This block closes the motor end of a ball-screw stage and holds the screw's fixed bearings. Datum: screw axis and the block's outer face, y inward.

- Base profile, 95 mm wide, butts at y = 11. M4 threads at (±43, 11) and (±35.5, −15.5); 4.05 mm dowel bores at (±26.5, −18).
- Bearing pair, 22 mm outside, fills y = 5 to 19. Its retainer, 34 x 26 mm, has M3 holes at (±12.5, ±8.5).
- Coupling housing outside: 27 mm bore, M4 threads at (±22.5, ±8.5).
- Roof cover, 45 mm wide, starts at y = 1.5, underside 13.5 above the axis. M2.5 clamp screws at x = ±17.5 and ±38, y = 5.
- Bumpers with 4 mm stems at x = ±30.

At the end of travel the carriage straddles the bearings with a 35 mm notch. Thrust peaks at 1,000 N either way. We need 40 a year.

The block has to set the screw true to the base and take 1,000 N. I mill it from 6061 plate, which suits 40 pieces with features on both faces.

The bearing seat is 22 mm, with an 18 mm hole behind it. Thrust toward the motor lands on that shoulder: 1,000 N / 126 mm² = 8 MPa. The seat is 13.7 mm deep for 14 mm of bearings, so they stand 0.3 mm proud and the retainer really clamps them.

An 11 mm plate would be too thin for the pair, so a boss carries the seat inward. It is 34 mm wide and clears the carriage's notch by 0.5 mm a side.

Outside, a 26.96 mm spigot, 2 mm high, centres the housing. Dowels are pressed into 3.98 mm bores and slip into the base. The housing's screws go in from inside, with sunk heads. A 1.2 mm lip along the top hides the cover's sawn end.

The part in FreeCAD (millimetres):

```python
"""Motor end block. The outer face is at y = 0, and the screw axis at z = 29: take 29 off a z here to get the brief's height."""

import FreeCAD as App
import Part
from FreeCAD import Vector
from math import radians, sin, tan

Y = Vector(0, 1, 0)
Z = Vector(0, 0, 1)
SIDES = (-1, 1)
PITCH = {2: 0.4, 2.5: 0.45, 3: 0.5, 3.5: 25.4 / 40, 4: 0.7, 5: 0.8, 8: 1, 12: 1, 20: 1}  # 3.5 is 6-40 UNF; M8, M12 and M20 are fine threads
CLEAR = {2.5: 2.9, 3: 3.4, 4: 4.5, 5: 5.5}
LEAD_IN = 0.4  # chamfer of pilots and seats
PLAY = 0.04  # taken off a spigot
DRILL_POINT = 140


class Holes:
    """Like holes: their mouths, the way in, and what finishes them (drill, flat, tap or ream)."""

    def __init__(self, at, way, d, depth, kind="drill", through=False, cbore=None):
        self.at = at
        self.way = way
        self.d = d
        self.depth = depth
        self.kind = kind
        self.through = through
        self.cbore = cbore

    @property
    def drill_d(self):
        return self.d - {"tap": PITCH.get(self.d), "ream": 0.2}.get(self.kind, 0)

    @property
    def drill_depth(self):
        return self.depth + (0 if self.through else {"tap": 3 * PITCH.get(self.d, 0), "ream": 1}.get(self.kind, 0))


def grid(a, b):
    return [(i * a, k * b) for i in SIDES for k in SIDES]


def both_halves(half):
    """A whole outline from its right half; a corner is (x, y) or (x, y, radius)."""
    return [*half, *[(-p[0], *p[1:]) for p in half[::-1]]]


AXIS_Z, BASE_Z, DECK_Z = 29, 6, 45
STAGE_W, END_T = 95, 11
HALF_W, FOOT_X, FOOT_Z, SLOT_Z = STAGE_W / 2, 43, 17, (25.5, 34.5)
RAIL_X = 29
END_DOWELS = [(s * 26.5, 11) for s in SIDES]  # they set the screw's bearings to the rails
COVER_Z = 42.5
COVER_INSET = 1.5
DOME_X = 15.2
DOME_Z = 50.5
VAULT_X = 14.5
CLAMP_SCREWS_X = (17.5, 38)
CLAMP_Y = 5
UPPER_SCREWS, LOWER_SCREWS = [(s * 43, 40) for s in SIDES], [(s * 35.5, 13.5) for s in SIDES]
SEAT_X, HUMP_X, HUMP_Z = 24.5, 9, 45.5  # the cover's seat on the end blocks
BOSS_W, BOSS_H, BOSS_R, BOSS_Y, FIXED_Y = 34, 26, 3, 18.7, 5  # the fixed bearings stand 0.3 proud, more than their widths stray
SCREW_BEARING = (8, 22, 7)
SHOULDER_D = 18
RETAINER_BOLTS = grid(12.5, 8.5)
HOUSING_BORE = 27
SPIGOT_H = 2
HOUSING_BOLTS = [(x, AXIS_Z + z) for x, z in grid(22.5, 8.5)]
BUMPER_STEM = 4
DOWEL_L = 12
DOWEL_PRESS = 3.98
END_OUTLINE = both_halves([
    (FOOT_X, BASE_Z, 2), (FOOT_X, FOOT_Z, 2.2), (HALF_W, FOOT_Z, 0.5), (HALF_W, SLOT_Z[0], 0.5), (FOOT_X, SLOT_Z[0], 2.2), (FOOT_X, SLOT_Z[1], 2.2),
    (HALF_W, SLOT_Z[1], 0.5), (HALF_W, DECK_Z, 1), (DOME_X + 0.3, DECK_Z, 2.2), (7.6, DOME_Z, 24)])
COVER_SEAT = both_halves([(SEAT_X, DOME_Z + 4), (SEAT_X, COVER_Z, 1.7), (VAULT_X - 1, COVER_Z, 1.7), (HUMP_X, HUMP_Z, 3)])


def clamp_holes(y):
    return [Holes([(s * x, y, z) for s in SIDES], -Z, 2.5, 7, "tap") for x, z in zip(CLAMP_SCREWS_X, (COVER_Z, DECK_Z))]


END_CBORE = (7.4, 3)
M4_CBORE = (7.5, 4.2)
MOTOR_END_HOLES = [
    Holes([(x, 0, z) for x, z in UPPER_SCREWS + LOWER_SCREWS], Y, CLEAR[4], END_T, through=True, cbore=END_CBORE),
    Holes([(x, END_T, z) for x, z in HOUSING_BOLTS], -Y, CLEAR[4], END_T, through=True, cbore=M4_CBORE),
    Holes([(x, BOSS_Y, AXIS_Z + z) for x, z in RETAINER_BOLTS], -Y, 3, 7, "tap"),
    Holes([(s * (RAIL_X + 1), END_T, AXIS_Z) for s in SIDES], -Y, BUMPER_STEM, 6),
    Holes([(x, END_T, z) for x, z in END_DOWELS], -Y, DOWEL_PRESS, DOWEL_L / 2, "ream"), *clamp_holes(CLAMP_Y)]


def outline(corners, y):
    """A face across y from corners, rounded where they have a radius."""
    points = [Vector(c[0], y, c[1]) for c in corners]
    bends = []
    for i, (corner, p) in enumerate(zip(corners, points)):
        if len(corner) < 3:
            bends.append([p])
            continue
        r = corner[2]
        a = (points[i - 1] - p).normalize()
        b = (points[(i + 1) % len(points)] - p).normalize()
        half = a.getAngle(b) / 2
        middle = p + (a + b).normalize() * (r / sin(half) - r)
        bends.append([p + a * (r / tan(half)), middle, p + b * (r / tan(half))])
    edges = []
    for i, bend in enumerate(bends):
        edges.append(Part.LineSegment(bends[i - 1][-1], bend[0]).toShape())
        if len(bend) == 3:
            edges.append(Part.Arc(*bend).toShape())
    return Part.Face(Part.Wire(edges))


def along_y(corners, y0, y1):
    return outline(corners, y0).extrude(Y * (y1 - y0))


def round_y(d, y0, y1):
    return Part.makeCylinder(d / 2, y1 - y0, Vector(0, y0, AXIS_Z), Y)


def lead_in(part, d, centre, size=LEAD_IN):
    """Chamfers the round edge of that diameter and centre."""
    edges = [e for e in part.Edges if isinstance(e.Curve, Part.Circle)
             and abs(2 * e.Curve.Radius - d) < 0.01 and (e.Curve.Center - Vector(*centre)).Length < 0.01]
    return part.makeChamfer(size, edges)


def drill(part, sets):
    tools = []
    for h in sets:
        for at in h.at:
            p = Vector(*at)
            tools.append(Part.makeCylinder(h.d / 2, h.depth, p, h.way))
            if h.cbore:
                tools.append(Part.makeCylinder(h.cbore[0] / 2, h.cbore[1], p, h.way))
            if h.drill_depth > h.depth:
                tools.append(Part.makeCylinder(h.drill_d / 2, h.drill_depth, p, h.way))
            if not h.through and h.kind != "flat":
                tip = h.drill_d / 2 / tan(radians(DRILL_POINT / 2))
                tools.append(Part.makeCone(h.drill_d / 2, 0, tip, p + h.way * h.drill_depth, h.way))
    return part.cut(tools).removeSplitter()


def rounded(w, h, r, x=0, y=0):
    return [(x + a * w / 2, y + b * h / 2, r) for a, b in ((1, -1), (1, 1), (-1, 1), (-1, -1))]


BOSS_OUTLINE = rounded(BOSS_W, BOSS_H, BOSS_R, 0, AXIS_Z)
SEAT_LIP = COVER_INSET - 0.3  # the end blocks' lip that hides the cover's sawn end

p = along_y(END_OUTLINE, 0, END_T)
p = p.cut(along_y(COVER_SEAT, SEAT_LIP, END_T))
p = p.fuse(along_y(BOSS_OUTLINE, END_T, BOSS_Y))
p = p.fuse(round_y(HOUSING_BORE - PLAY, -SPIGOT_H, 0)).removeSplitter()
p = p.cut(round_y(SCREW_BEARING[1], FIXED_Y, BOSS_Y))
p = p.cut(round_y(SHOULDER_D, -SPIGOT_H, FIXED_Y)).removeSplitter()
p = lead_in(p, SCREW_BEARING[1], (0, BOSS_Y, AXIS_Z))
p = lead_in(p, HOUSING_BORE - PLAY, (0, -SPIGOT_H, AXIS_Z))
p = drill(p, MOTOR_END_HOLES)

result = p
Part.show(result)
```
